- The pad between a patient and the hard top of an X-ray table.
- It lies on a flat board 2,400 mm long and 500 mm wide. Over the last 380 mm toward the head, the board narrows to 260 mm, with rounded corners. Its upper edges are rounded by 5 mm.
- At the board's foot end a second, separate board begins.
- Clamps and controls hang on rails along both sides, so nothing may overhang the board.
- Patients up to 250 kg, lying for hours.
- X-rays pass through it from below: no metal, seams or dense spots.
- Blood, contrast fluid and disinfectant get on it. Staff take it off for cleaning.
- 300 a year.

One block of viscoelastic polyurethane foam in a fluid-tight cover answers most of this list. It hardly absorbs X-rays, and has the same density everywhere. The foam is cut to shape, which needs no mould for 300 pieces a year.

A bare block of closed-cell foam would be simpler, but it misses two points of the list. Routing cuts the cells at its surface open, and blood stays in them where no wiping reaches. And it is too hard for hours: soft closed-cell polyethylene foam takes about 35 kPa to give way by a quarter, while 250 kg on some 0.7 m² press with 3.5 kPa. So it gives way by only 1 to 2 mm, and heels and sacrum bear too much. The viscoelastic foam is of a grade that gives way by 40% under about 3 kPa, so the patient sinks in by some 20 mm, and the load spreads. The cover is of wipeable, coated stretch fabric, and its welded seam runs low round the sides, beside the patient. A vent with a fluid-tight membrane, in the side at the foot end and so out of the beam, lets the air out as the patient sinks in. The foam is cut smaller by the cover's thickness, so that the outside keeps the sizes given here. A trial must still show that 250 kg do not press it flat.

The outline repeats the board's, a little smaller: 484 mm wide, so 8 mm of board shows on each side, with 10 mm at the head and 30 mm at the foot. It therefore stays clear of the clamps and of the joint to the second board. It narrows toward the head as the board does, which keeps the room beside the patient's head free.

The thickness is 50 mm. The upper edge is rounded by 12 mm, so that no sharp rim presses on an arm. The underside is flat. If it only rested on the smooth, often wet board, it would slide when a patient climbs on or is pulled across, and after 8 mm it would overhang. So hook-and-loop tape, 25 mm wide, holds it in straight pieces under both long edges from the foot end to the head, and staff peel it off for cleaning. On each side one piece is 1,850 mm long, and one, where the mattress narrows, 280 mm, both 10 mm in from its edge. They are glued to the cover, as stitches would let fluid in. The board's designer is asked to have the counterpart, in the same four pieces, glued to the board's top. Closed, the tape is about 3 mm thick, and lifts the edges of the empty mattress by no more than that. Held at the foot end alone, so soft a pad would still swing aside at the head. The tape is all nylon and lies beside the patient. Even where a broad patient covers it, its roughly 0.1 g/cm² take only about 2% of the rays. Blood gets into the tape too, so staff must brush both halves with disinfectant when the mattress is off, and the tape must be replaced once it no longer comes clean. The model below shows the outside of the covered mattress, without the tape.

CAD program (build123d, mm):

```python
"""Mattress, as it lies on the table: x runs from head to foot, with 0 at the middle of the table's pedestal, and z is the height over the floor. Its underside, on the board's top, is at z = 840."""

import math
from collections import namedtuple
from build123d import *

Guide = namedtuple("Guide", "what block h width length along across thread rail rail_h pitch sink grams")
BALL_20 = Guide("ball guide", "Guide block", 30, 44, 77, 36, 32, 5, 20, 17.5, 60, 8.5, 300)
GUIDE_H = BALL_20.h
SEAT_DEPTH = 1
FLOAT_GAP = GUIDE_H - 2 * SEAT_DEPTH
SLIDE_T = 15
TABLE_DECK_Z = 685
CROSS_Z = TABLE_DECK_Z + SLIDE_T + FLOAT_GAP
FRAME_Z = CROSS_Z + SLIDE_T + FLOAT_GAP
FRAME_H = 34
TOP_Z, TOP_T, TOP_HALF = FRAME_Z + FRAME_H, 35, 250
HEAD_END = -2270
BOARD_END = 130
UP = (0, 0, 1)


def outline(corners, grow=0):
    """A face through corners (u, v) or (u, v, radius), grown all round by grow."""
    if sum(a[0] * b[1] - a[1] * b[0] for a, b in zip(corners, corners[1:] + corners[:1])) < 0:
        corners = corners[::-1]
    points, bends, edges = [Vector(c[0], c[1]) for c in corners], [], []
    for k, corner in enumerate(corners):
        into, out = (points[k] - points[k - 1]).normalized(), (points[(k + 1) % len(points)] - points[k]).normalized()
        turn = math.atan2(into.cross(out).Z, into.dot(out))
        at = points[k] + Vector(into.Y + out.Y, -into.X - out.X) * (grow / (1 + into.dot(out)))
        r = corner[2] + grow * math.copysign(1, turn) if len(corner) > 2 else 0
        leg = max(r, 0) * math.tan(abs(turn) / 2)
        bends.append((at - into * leg, at + (out - into).normalized() * (r / math.cos(turn / 2) - r), at + out * leg) if leg else (at, at))
    for bend, following in zip(bends, bends[1:] + bends[:1]):
        if len(bend) == 3:
            edges.append(Edge.make_three_point_arc(*bend))
        if (following[0] - bend[-1]).length > 1e-6:
            edges.append(Edge.make_line(bend[-1], following[0]))
    return Face(Wire(edges))


def plan(sketch, z0, z1, mode=Mode.ADD):
    """A sketch in x and y, extruded from z0 to z1."""
    extrude(Plane.XY.offset(z0) * sketch, amount=z1 - z0, dir=UP, mode=mode)


def two_sided(corners):
    """Corners (u, v, radius), completed across v = 0."""
    return corners + [(u, -v, *r) for u, v, *r in corners[::-1]]


def rim(part, axis, end):
    return part.faces().sort_by(axis)[end].outer_wire().edges()


def head_end(half, x0, x1, foot_r):
    """The plan of board and mattress, narrow and round under the head."""
    return outline(two_sided([(x1, half, foot_r), (x0 + 380, half, 300), (x0, half - 120, 90)]))


MATTRESS_T = 50
MATTRESS_EDGE = 12


def mattress_plan():
    return head_end(TOP_HALF - 8, HEAD_END + 10, BOARD_END - 30, 70)


# The outside of the cover; the foam in it is smaller by the cover's thickness. The hook-and-loop tape under the long edges is left out
with BuildPart() as mattress:
    plan(mattress_plan(), TOP_Z + TOP_T, TOP_Z + TOP_T + MATTRESS_T)
    fillet(rim(mattress, Axis.Z, -1), MATTRESS_EDGE)

result = mattress.part
```
